- Closes the spring housing of the finger that clamps a slide on a microscope stage, and turns with that finger.
- Datum: the top of the fixed plate under it, 17 mm across.
- A 4 mm steel pin, welded to the finger, stands on the axis and ends at 9.05 mm. The cap must grip it.
- A torsion spring lies round the pin: 9.8 mm outside, its top at 5.3 mm. Its upper leg, 0.8 mm wire, stands 4.7 mm off the axis and ends at 7.6 mm. The cap takes its torque, up to 60 N mm.
- Objectives swing past above, so every millimetre of height counts.
- Fingers touch it, and ethanol and immersion oil reach it.
- 2,000 a year.

Height comes first here. The pin already ends at 9.05 mm, so the cap is 9 mm high and flush with it. That leaves 0.05 mm under the cap, so that it turns clear of the fixed plate.

Its floor is 3 mm thick, which leaves a cup 6 mm deep and 13 mm wide over the spring. The same 3 mm does two jobs. It gives the pin a grip in a 3.97 mm reamed hole, a 0.03 mm press. It also takes a blind hole, 1 mm wide and 1.8 mm deep, for the spring's leg. At 60 N mm the leg pushes with 60 / 4.7 = 13 N, and the press must hold 60 / 2 = 30 N round the pin.

I turn it from brass C360 and chrome it, because hands, oil and ethanol reach it daily. The outside is 17.5 mm, just over the plate below. A 1.8 mm radius rounds the top edge for the fingers.

The model, in OpenSCAD:

```openscad
// Finger cap. z = 0 is its lower face, 0.05 above the fixed plate.

$fn = 96;

eps = 0.5;

// Cap
bore_d = 13;
cap_d = 17.5;
cap_h = 9;
cap_r = 1.8;
hole_d = 3.97;
bore_h = 6;
edge = 0.2;

// Spring hole, drilled upwards from the floor of the bore
cap_spring = [4.5, 1.2, bore_h];
spring_d = 1;
spring_depth = 1.8;


// A round piece; its square outer edge is broken.
module blank() {
    rotate_extrude()
        polygon(concat(
            [
                [bore_d / 2, 0],
                [cap_d / 2 - edge, 0],
                [cap_d / 2, edge]
            ],
            [for (i = [0 : 24]) let (a = i * 90 / 24)
                [cap_d / 2 - cap_r + cap_r * cos(a), cap_h - cap_r + cap_r * sin(a)]],
            [
                [hole_d / 2, cap_h],
                [hole_d / 2, bore_h],
                [bore_d / 2, bore_h]
            ]
        ));
}

// A blind hole going up from z = 0, with a drill point at its end.
module drilled(d, depth) {
    rotate_extrude()
        polygon([
            [0, -eps],
            [d / 2, -eps],
            [d / 2, depth],
            [0, depth + 0.3 * d]
        ]);
}

difference() {
    blank();
    translate(cap_spring) drilled(spring_d, spring_depth);
}
```
